- Holds a servo motor inside a robot arm's base and lets its belt be tightened.
- Datum: the motor's axis, upright. The driven pulley's axis is 115 mm away along +x.
- Motor, hanging below: 60 mm square flange, 50 mm pilot, four M5 threads on a 70 mm circle at 45 degrees.
- Base: two ledges face down onto the part, with M5 threads at x = ±20, y = ±44. The walls leave 54 mm either side of the axis.
- The belt needs 1.5 mm of adjustment each way along x.
- A cable clip with an M4 screw hangs under the part at x = 69, y = -31.
- Belt pull under 200 N. Dry and closed in.
- Two needed a year.

Everything here lies in one plane, so a flat plate will do: 3 mm stainless 304, laser-cut and tumbled. It needs no coating, which would creep under the clamped faces.

The body is 64 x 104 mm, 2 mm clear of each wall. The motor's pilot sits in a 50.3 mm hole. The four fixing holes are slots, 5.5 mm wide with 3 mm of travel along x, which gives the 1.5 mm each way. Moving the motor 1.5 mm takes up 3 mm of belt. Once tight, four M5 screws at some 4 kN each hold by friction: 4 x 4 x 0.15 = 2.4 kN, against a pull of 0.2.

The clip stands well outside that rectangle, so one corner grows into an ear that ends in an 8 mm radius round the M4 thread. A hollow curve leads back to the body. The thread is tapped straight into the plate, about four turns, enough for a clip that only guides cables.

The model, in FreeCAD:

```python
"""A1 motor plate."""

import math
import FreeCAD as App
import Part
from FreeCAD import Vector

CLEAR = {3: 3.4, 4: 4.5, 5: 5.5, 6: 6.6, 8: 9, 10: 11}


def slant(degrees):
    return Vector(math.cos(math.radians(degrees)), math.sin(math.radians(degrees)), 0)


def grid(xs, ys):
    return [(x, y) for x in xs for y in ys]


def corners(w, h, at=(0, 0)):
    return grid((at[0] - w / 2, at[0] + w / 2), (at[1] - h / 2, at[1] + h / 2))


def flank(disc, other):
    """The line that touches two discs."""
    (a, ra), (b, rb) = ((Vector(x, y, 0), r) for x, y, r in (disc, other))
    heading, apart = math.atan2(b.y - a.y, b.x - a.x), (b - a).Length
    out = slant(math.degrees(heading - math.acos((ra - rb) / apart)))
    return Part.LineSegment(a + out * ra, b + out * rb)


def outline(discs):
    """Lines and arcs round discs (x, y, radius), anticlockwise. A negative radius is hollow."""
    runs = [flank(a, b) for a, b in zip(discs, discs[1:] + discs[:1])]
    edges = []
    for run, on, (x, y, r) in zip(runs, runs[1:] + runs[:1], discs[1:] + discs[:1]):
        centre, start, end = Vector(x, y, 0), run.EndPoint, on.StartPoint
        out = (start - centre) + (end - centre)
        middle = centre + out * (abs(r) / out.Length)
        edges += [run.toShape(), Part.Arc(start, middle, end).toShape()]
    return Part.Wire(edges)


def oblong(x0, x1, y0, y1, r):
    return [(x0 + r, y0 + r, r), (x1 - r, y0 + r, r), (x1 - r, y1 - r, r), (x0 + r, y1 - r, r)]


def slot(at, travel, width, angle):
    along, across = slant(angle), slant(angle + 90) * (width / 2)
    a, b = at - along * (travel / 2), at + along * (travel / 2)
    tip = along * (width / 2)
    return Part.Wire([
        Part.LineSegment(a - across, b - across).toShape(),
        Part.Arc(b - across, b + tip, b + across).toShape(),
        Part.LineSegment(b + across, a + across).toShape(),
        Part.Arc(a + across, a - tip, a - across).toShape(),
    ])


SERVO_400 = {"side": 60, "pilot": 50, "pcd": 70, "m": 5}
PLATE, SLOT_TRAVEL = 3, 3  # motor plates


def make_motor_plate(s, feet, shape, slide, bores=()):
    """The motor's axis is z; it slides in its slots along the angle slide to tighten the belt."""
    m = 5 if s["side"] > 40 else 4
    up = Vector(0, 0, PLATE)
    plate = Part.Face(outline(shape)).extrude(up)
    holes = [Part.makeCylinder(s["pilot"] / 2 + 0.15, PLATE)]
    for i in range(4):
        holes.append(Part.makeCylinder(CLEAR[s["m"]] / 2, PLATE, slant(45 + 90 * i) * (s["pcd"] / 2)))
    for x, y in feet:
        holes.append(Part.Face(slot(Vector(x, y, 0), SLOT_TRAVEL, CLEAR[m], slide)).extrude(up))
    for x, y, d in bores:
        holes.append(Part.makeCylinder(d / 2, PLATE, Vector(x, y, 0)))
    return plate.cut(holes)


A1_FEET = corners(40, 88)
A1_CLIP = (69, -31, 4)  # on the motor plate

first, second, *others = oblong(-32, 32, -52, 52, 8)

result = make_motor_plate(SERVO_400, A1_FEET, [first, second, (*A1_CLIP[:2], 8), (46, -6, -12), *others], 0, [A1_CLIP])
Part.show(result)
```
